Users bolt sensors and small arms to this plate, the top of an indoor robot. Take its middle as datum, x toward the tail.

They use M3 screws on a 50 mm grid, at least 4 x 4, and refit them often. The payload is 5 kg and must sit flat anywhere on the face. Underneath stand four hexagon posts with M3 threads, at x -110 and 90, y ±57.5 mm; nothing else supports the plate. Around it is a trim rim with an opening 247 mm square and 43.5 mm corner radii.  Scratches and drips are normal. Plan for 200 a year.

The threads and the span between posts both ask for thickness. In 3 mm 6061-T6 an M3 thread has six turns. With 49 N midway between posts 200 mm apart, the plate sags 49 x 200³ / (48 x 69,000 x 576) = 0.2 mm. At half the thickness it would have three turns and sag eight times as much.

The plate is 246 mm square with 43 mm corners, 0.5 mm clear of the rim all round. A 5 x 5 grid of threads fits, its outer rows 100 mm from the middle.

The four mounting screws are countersunk, so a payload can lie across them. They sit 12.5 mm from the nearest grid hole.

The outline is laser-cut. The holes are then drilled, tapped and countersunk in a jig. Black anodising comes last and resists scratches better than paint.

The part in CadQuery (millimetres):

```python
"""Deck."""

import cadquery as cq

LEFT, RIGHT = -1, 1
SIDES = (LEFT, RIGHT)
HEAVY = 3.04
M3 = 3
M3_CLEAR = 3.4
SINK_D = 6.72  # ISO 10642 M3
CORNER = 80  # centres of the plan corners
DECK, DECK_PITCH, DECK_ROWS = 246, 50, 5
POST_X, POST_Y = (-110, 90), 57.5
POSTS = [(x, s * POST_Y) for x in POST_X for s in SIDES]

deck = (
    cq.Workplane("XY")
    .box(DECK, DECK, HEAVY, centered=(True, True, False))
    .edges("|Z")
    .fillet(DECK / 2 - CORNER)
    .faces(">Z")
    .workplane(origin=(0, 0, HEAVY))
    .rarray(DECK_PITCH, DECK_PITCH, DECK_ROWS, DECK_ROWS)
    .hole(M3)
    .faces(">Z")
    .workplane(origin=(0, 0, HEAVY))
    .pushPoints(POSTS)
    .cskHole(M3_CLEAR, SINK_D, 90)
)

result = deck
```
